The squeegee of a floor scrubber is towed from the scrub head through a ball joint, and this arm joins the squeegee's carrier to that joint. Positions are x forward and z up from the floor under the drive axle, with the arm on the centre plane. The bearing's outer ring is 22 mm across and 7 mm wide, centred at x 290, z 92. The carrier is a 4 mm steel plate with its top at z 96 and its front edge at x 230; a sliding latch covers it up to x 166. Under the joint, the scrub deck's top lies at z 73, and a lug stands 5 mm to the left of the centre plane. If a blade snags, the pull reaches 1,050 N; in turns the joint sees 50 N sideways. It works in dirty water, 1,200 a year.

Pull and lift both act in one upright plane, so a flat plate on edge is enough: 5 mm S235, laser-cut, welded to the carrier and powder-coated. Its foot starts at x 174, clear of the latch, and stands on the carrier up to the front edge.

The joint's centre is 4 mm lower than the carrier's top, so the arm steps down in front of the carrier. The eye's underside is at z 76, 3 mm above the scrub deck. That leaves 5 mm of steel round the 22 mm bore. The arm is weakest at the carrier's edge, where it is 19 mm high and a snag pulls 14 mm below its middle: 1,050 × 14 / 301 mm³ + 1,050 / 95 mm² = 60 MPa. Sideways, 50 N × 60 mm / 79 mm³ = 38 MPa.

The bore is reamed, because the bearing ring is pressed in. The plate is thinner than the ring: it keeps 2.5 mm from the lug and the ring 1.5 mm, which leaves room for rocking.

The part in build123d (millimetres):

```python
"""Squeegee drawbar, drawn lying flat: x is forward, y is the height above the floor,
and the thickness runs from z = 0, the left face, to z = 5, the right one; the centre plane is at z = 2.5."""

import math
from build123d import *

PLATE = 5
SHEET = 4
SQUEEGEE_Z = (30, 92)
BALL = (290, SQUEEGEE_Z[1])
BALL_D = 22


def shifted(points, by, closed=True):
    """Corners (x, y, radius) moved to the right of their way by a distance, their radii with them."""
    out = []
    for k, p in enumerate(points):
        here = Vector(p[:2])
        a = (here - Vector(points[k - 1][:2])).normalized() if closed or k else None
        b = (Vector(points[(k + 1) % len(points)][:2]) - here).normalized() if closed or k < len(points) - 1 else a
        a = b if a is None else a
        moved = here + Vector(a.Y + b.Y, -a.X - b.X) * (by / (1 + a.dot(b)))
        out.append((moved.X, moved.Y, max(p[2] + by * math.copysign(1, a.cross(b).Z), 0.5) if len(p) > 2 and p[2] else 0))
    return out


def outline(points, grow=0):
    """A face through corners (x, y) or (x, y, radius), facing +Z; grow moves its edge outward."""
    if sum(a[0] * b[1] - a[1] * b[0] for a, b in zip(points, [*points[1:], points[0]])) < 0:
        points = points[::-1]
    points, marks = shifted(points, grow), []
    for k, (x, y, r) in enumerate(points):
        here = Vector(x, y)
        a, b = ((Vector(points[j % len(points)][:2]) - here).normalized() for j in (k - 1, k + 1))
        half = math.radians(a.get_angle(b)) / 2
        marks.append((here + a * (r / math.tan(half)), here + (a + b).normalized() * (r / math.sin(half) - r), here + b * (r / math.tan(half))) if r else (here,))
    edges = []
    for mark, after in zip(marks, marks[1:] + marks[:1]):
        edges += [Edge.make_three_point_arc(*mark)] if len(mark) > 1 else []
        edges += [Edge.make_line(mark[-1], after[0])] if (mark[-1] - after[0]).length > 1e-6 else []
    return Face(Wire(edges))


def flat(face, holes, t=PLATE):
    """A plate with round holes: (place, diameter) each."""
    with BuildPart() as plate:
        with BuildSketch():
            add(face)
            for place, d in holes:
                with Locations(place):
                    Circle(d / 2, mode=Mode.SUBTRACT)
        extrude(amount=t)
    return plate.part


(x, z), foot = BALL, SQUEEGEE_Z[1] + SHEET

result = flat(outline([(174, foot), (238, foot, 6), (x - 16, z - 16, 20), (x + 16, z - 16, 15), (x + 16, z + 16, 15), (226, foot + 20, 40), (174, foot + 8, 4)]), [(BALL, BALL_D)])
```
